- Joins the two flat steel links of a table brace at its knee. The knee turns through about 180° at every folding.
- Datum: outer face of the upper link, z inward along the rivet.
- Upper link: z 0 to 2.66, 7.3 mm hole, 90° countersink 10.7 mm wide at z = 0. It must turn freely.
- Nylon washer: 1.6 mm thick, 7.4 mm bore.
- Lower link: z 4.26 to 9.02, 5.7 mm hole, 90° countersink 8.5 mm wide at z = 9.02. The rivet is fixed in this one.
- A lock ring, 12.5 mm wide inside, slides over both ends of the rivet and must not catch.
- Shear: 1500 N.
- Outdoor use, no upkeep.
- Quantity: 200,000 a year, four a table.

The rivet must clamp one link and leave the other loose, so it has a shoulder. The 7 mm part ends at z = 4.26, against the lower link's face, and setting the tail clamps only that link. The upper link and washer keep their play.

Both ends are countersunk because a ring slides over them. The head is 9.5 mm across in a 10.7 mm sink, which leaves 0.4 mm of end play. The tail fills the 8.5 mm sink. Each end is crowned by just 0.6 mm, so the stack is 10.2 mm and the ring has 2.3 mm to spare, with no edge to catch on.

Shear is highest in the 5.5 mm shank: 1500 / 23.8 = 63 MPa. Bending there is up to 1500 × 2.9 / 16.3 = 270 MPa if the shoulder takes none, so a load test must confirm it. Soft C10C upsets without cracking; the rivet is cold headed and zinc plated before it is set.

The part in FreeCAD (millimetres):

```python
"""Knee rivet. Both heads are countersunk and barely crowned, so that the ring slides over them."""

import math

import FreeCAD as App
import Part
from FreeCAD import Vector

UPPER_T = 2.66
LOWER_T = 4.76
RIVET_D = 7
RIVET_HEAD_D = 9.5
CROWN = 0.6
SHANK_D = 5.5
SET_D = 8.5
RIM = 0.2
WASHER_T = 1.6
PACK = UPPER_T + WASHER_T + LOWER_T
KNEE_RIVET = (UPPER_T + WASHER_T, LOWER_T)


def crown_mid(r):
    """Height of the crown over its rim, halfway out to the rim radius r."""
    ball = (r**2 + CROWN**2) / (2 * CROWN)
    return CROWN - ball + math.sqrt(ball**2 - (r / 2) ** 2)


shoulder, head, tail = KNEE_RIVET[0], RIVET_HEAD_D / 2, SET_D / 2
bottom = Vector(0, 0, -CROWN)
top = Vector(0, 0, PACK + CROWN)
side = [
    Vector(head, 0, 0),
    Vector(head, 0, RIM),
    Vector(RIVET_D / 2, 0, RIM + head - RIVET_D / 2),
    Vector(RIVET_D / 2, 0, shoulder),
    Vector(SHANK_D / 2, 0, shoulder),
    Vector(SHANK_D / 2, 0, PACK - tail + SHANK_D / 2),
    Vector(tail, 0, PACK),
]
head_crown = Part.Arc(bottom, Vector(head / 2, 0, -crown_mid(head)), side[0]).toShape()
tail_crown = Part.Arc(side[-1], Vector(tail / 2, 0, PACK + crown_mid(tail)), top).toShape()
axis = Part.LineSegment(top, bottom).toShape()
profile = Part.Wire([head_crown] + Part.makePolygon(side).Edges + [tail_crown, axis])
result = Part.Face(profile).revolve(Vector(0, 0, 0), Vector(0, 0, 1), 360)
Part.show(result)
```
